A robot's deburring spindle moves inside a round housing, and a rubber boot closes the gap at the front. This part holds the boot's rim on the housing.

Measured from the housing's front face, 102 mm in diameter:
- A spigot on the housing, 81.9 mm in diameter, stands 1.5 mm proud. The boot's rim lies on its end.
- The rim is 81.6 mm in diameter and 1.5 mm thick. It must be squeezed by a fifth, all round.
- The boot's skirt, 75 mm in diameter, passes forward through the part and must stay free to flex.
- The housing offers six M4 threads, 7.5 mm deep, evenly spaced on an 89 mm circle.
- The front meets wheel castings now and then, so nothing may stand out to catch.
- Aluminium dust, 5 to 40 °C.
- 600 a year.

The job is an even squeeze on a soft rim, so the part is a stiff ring that seats metal to metal on the housing. The squeeze then depends on a turned depth and not on screw torque.

A pocket 82 mm in diameter and 2.7 mm deep takes the 1.5 mm spigot and leaves 1.2 mm for the 1.5 mm rim: 20 %. The same pocket centres the ring on the spigot with 0.1 mm of play. The 76 mm bore clears the skirt by 0.5 mm all round and still presses on about 2.4 mm of the rim's width.

At 7 mm thick, the ring has room for counterbores of 8 × 3 mm, which sink low button heads and leave 4 mm under them. A 2 mm chamfer takes the corner that would meet a casting.

It is turned from 6061 tube, with pocket and bore concentric, then drilled and anodised against wear and corrosion.

CAD program (OpenSCAD, mm):

```openscad
// Front plate. z runs rearward from its own front face; the housing's front face is at z = 7.

$fn = 192;
eps = 0.01;

SEAM = 0.2;
EDGE = 0.3;
LEAD = 0.5;
CLEAR_4 = 4.5;
HOUSING_D = 102;
FRONT_PLATE_L = 7;
FRONT_CHAMFER = 2;
PLATE_BORE = 76;
RIM_SEAT_D = 82;
RIM_GAP = 1.2;  // room in which a plate squeezes its boot's rim
FRONT_SPIGOT = 1.5;
PLATE_SCREWS = 6;
PLATE_SCREW_PCD = 89;
BUTTON_BORE = 8;
FRONT_SINK = 3;
POCKET_Z = FRONT_PLATE_L - FRONT_SPIGOT - RIM_GAP;

// The section that is revolved about z.
module half_section() {
    polygon([
        [HOUSING_D / 2 - FRONT_CHAMFER, 0],
        [HOUSING_D / 2, FRONT_CHAMFER],
        [HOUSING_D / 2, FRONT_PLATE_L - SEAM],
        [HOUSING_D / 2 - SEAM, FRONT_PLATE_L],
        [RIM_SEAT_D / 2 + EDGE, FRONT_PLATE_L],
        [RIM_SEAT_D / 2, FRONT_PLATE_L - EDGE],
        [RIM_SEAT_D / 2, POCKET_Z],
        [PLATE_BORE / 2 + EDGE, POCKET_Z],
        [PLATE_BORE / 2, POCKET_Z - EDGE],
        [PLATE_BORE / 2, LEAD],
        [PLATE_BORE / 2 + LEAD, 0]
    ]);
}

// Screw hole that enters at z = 0, with room for the button head.
module screw_hole() {
    translate([0, 0, -eps]) {
        cylinder(d = CLEAR_4, h = FRONT_PLATE_L + 2 * eps);
        cylinder(d = BUTTON_BORE, h = FRONT_SINK + eps);
    }
}

difference() {
    rotate_extrude() half_section();
    for (i = [0 : PLATE_SCREWS - 1])
        rotate([0, 0, 360 * i / PLATE_SCREWS])
            translate([PLATE_SCREW_PCD / 2, 0, 0])
                screw_hole();
}
```
